Inside a bench robot's base, one carrier holds the electrical gear and valves, 3.7 kg in all. We need 200 a year. x runs from the middle, y back from the base front, z up from the bench.

Six M4 standoffs, tops at z = 24.5, stand at x = −322, 22, 322 and y = 48, 410; the floor panel is at z = 20. Side rails are at x = ±342, and motors hang down behind y = 457.

Gear on top:
- five drivers, M4 at y = 284 and 396, x = −278 to 170 every 112
- 36 V supply, its M4 threads underneath at x = 140, 290, y = 93, 143
- 24 V supply, M3 underneath at x = 282, y = 222.5, 277.5
- filter, M4 at x = 250, 310, y = 370
- relay rail, M4 at x = 50, y = 53, 197
- valves, M4 at x = −317, −233, y = 130
- circuit board on 4.2 mm press-in standoffs, x = −175, −100, −25, y = 80, 170

Provide an earth screw.

With only 4.5 mm between carrier and floor panel, nobody can hold a nut underneath during a repair. The plate itself must therefore carry the threads. I choose 4.76 mm 5052 sheet, which gives an M4 screw nearly seven turns (4.76 / 0.7).

It is a flat laser-cut plate, 664 × 378 mm, tapped in a jig. It stops 10 mm short of each side rail and 39 mm short of the motors, which leaves a way for leads.

Drivers, filter, relay rail and valves are screwed down from above. The two supplies have their threads underneath, so they get clearance holes and screws from below. An M4 button head of 2.2 mm with a 0.5 mm spring washer fits in the 4.5 mm gap. The circuit board's six standoffs are pressed into plain 4.2 mm holes. An M4 thread at x = 228, y = 400, near the filter, takes the earth wire.

CAD program (FreeCAD, mm):

```python
"""Tray."""

import FreeCAD as App
import Part
from FreeCAD import Vector


def pm(half, middle=0):
    """Two places, one to each side of a middle."""
    return (middle - half, middle + half)


GAUGE_16 = 1.52
PLATE_5 = 4.76
CLEARANCE = {2.5: 2.9, 3: 3.4, 4: 4.5, 5: 5.5, 6: 6.6, 8: 9}
BASE_Z = 20
PANEL_Z = BASE_Z - GAUGE_16
TRAY_HALF = 332
TRAY_Y = (40, 418)
STANDOFF_H = 6
TRAY_UNDER = PANEL_Z + STANDOFF_H
TRAY_SCREWS_X, TRAY_SCREWS_Y = (-322, 22, 322), (48, 410)
DRIVERS_X = range(-278, 171, 112)
DRIVER_Y = 340
DRIVER_HOLES = 56
MOTOR_SUPPLY_AT, MOTOR_SUPPLY_HOLES = (215, 118), (75, 25)
LOGIC_SUPPLY_AT, LOGIC_SUPPLY_HOLES = (282, 250), 27.5
FILTER_AT, FILTER_HOLES = (280, 370), 30
CLIP_RAIL_AT = (50, 125)
CLIP_RAIL_HOLES = 72
VALVES_AT = (-275, 130)
VALVE_HOLES = 42
EARTH_AT = (228, 400)
BOARD_AT = (-100, 125)
BOARD_HOLES = (75, 45)


def seats(xs, ys):
    """Seats at every combination of the given x and y."""
    return [Vector(x, y, TRAY_UNDER) for x in xs for y in ys]


def drill(places, d):
    """Cutters for holes right through the plate."""
    return [Part.makeCylinder(d / 2, PLATE_5 + 2, place - Vector(0, 0, 1)) for place in places]


DRIVER_SEATS = seats(DRIVERS_X, pm(DRIVER_HOLES, DRIVER_Y))
FILTER_SEATS = seats(pm(FILTER_HOLES, FILTER_AT[0]), [FILTER_AT[1]])
CLIP_RAIL_SEATS = seats([CLIP_RAIL_AT[0]], pm(CLIP_RAIL_HOLES, CLIP_RAIL_AT[1]))
VALVE_SEATS = seats(pm(VALVE_HOLES, VALVES_AT[0]), [VALVES_AT[1]])
MOTOR_SUPPLY_SEATS = seats(pm(MOTOR_SUPPLY_HOLES[0], MOTOR_SUPPLY_AT[0]), pm(MOTOR_SUPPLY_HOLES[1], MOTOR_SUPPLY_AT[1]))
LOGIC_SUPPLY_SEATS = seats([LOGIC_SUPPLY_AT[0]], pm(LOGIC_SUPPLY_HOLES, LOGIC_SUPPLY_AT[1]))
BOARD_SEATS = seats((*pm(BOARD_HOLES[0], BOARD_AT[0]), BOARD_AT[0]), pm(BOARD_HOLES[1], BOARD_AT[1]))


def make_tray():
    tray = Part.makeBox(2 * TRAY_HALF, TRAY_Y[1] - TRAY_Y[0], PLATE_5, Vector(-TRAY_HALF, TRAY_Y[0], TRAY_UNDER))
    tray = tray.makeFillet(4, [e for e in tray.Edges if e.BoundBox.ZLength > PLATE_5 / 2])
    holes = drill(seats(TRAY_SCREWS_X, TRAY_SCREWS_Y) + MOTOR_SUPPLY_SEATS, CLEARANCE[4])
    holes += drill(LOGIC_SUPPLY_SEATS, CLEARANCE[3])
    holes += drill(DRIVER_SEATS + FILTER_SEATS + CLIP_RAIL_SEATS + VALVE_SEATS + seats([EARTH_AT[0]], [EARTH_AT[1]]), 4)
    holes += drill(BOARD_SEATS, 4.2)
    return tray.cut(holes)


result = make_tray()
Part.show(result)
```
